Two posts guide the plate that drives eight pipetting pistons, and tie the head's lower deck to its cap. Datum: the deck's upper face, on the post's axis (mm).

- Deck: 6 thick, with a 5.0 mm hole. It can be reached from below.
- Drive plate: plain bushes, bore 6.0, 20 long in all. It travels 23, and ends on the deck below and on the cap above.
- Cap: 10 thick, with a 3.4 mm hole, counterbored from above. It rests on the posts.
- The drive screw pushes with 100 N, 26 mm beside the pistons. The two posts share that moment.
- 240,000 strokes, dry.
- Deck and cap must come apart for new seals.
- 300 a year.

Bush and travel give the length: 20 + 23 = 43 mm between deck and cap. The running diameter is 5.97 mm, for 0.03 mm of play, and is polished for the dry bushes.

A spigot, 4.98 mm across and 5 mm long, locates the post in the deck. It ends 1 mm short of the deck's underside, so that a screw with a washer draws the shoulder down hard. M3 threads in both ends, in holes 14 mm deep below and 9 mm above, let the head come apart.

Each post takes half of 100 N x 26 mm, or 1300 N mm. Even if all of that reached the drilled spigot, the weakest section, the stress would be 1300 / 10.5 = 124 MPa, about half the yield of 303.

That steel turns freely and needs no coating, which would change the fit.

CAD program (OpenSCAD, mm):

```openscad
// Guide post. The deck's upper face, the brief's datum, lies at z = DECK_Z = 65, not at z = 0.

$fn = 96;

DRAW = 18;
BARREL_TOP = 59;
DECK_Z = 65;
DRIVE_Z = 80;
DRIVE_T = 10;
CAP_Z = DRIVE_Z + DRIVE_T + DRAW;
POST_SEAT = 5;
eps = 0.01;

// A round of diameter d from z = a to z = b.
module round_z(a, b, d) {
    translate([0, 0, a])
        cylinder(h = b - a, d = d);
}

difference() {
    union() {
        round_z(DECK_Z, CAP_Z, 5.97);
        round_z(BARREL_TOP + 1, DECK_Z + eps, POST_SEAT - 0.02);  // spigot in the deck
    }
    round_z(BARREL_TOP + 1 - eps, BARREL_TOP + 15, 3);
    round_z(CAP_Z - 9, CAP_Z + eps, 3);
}
```
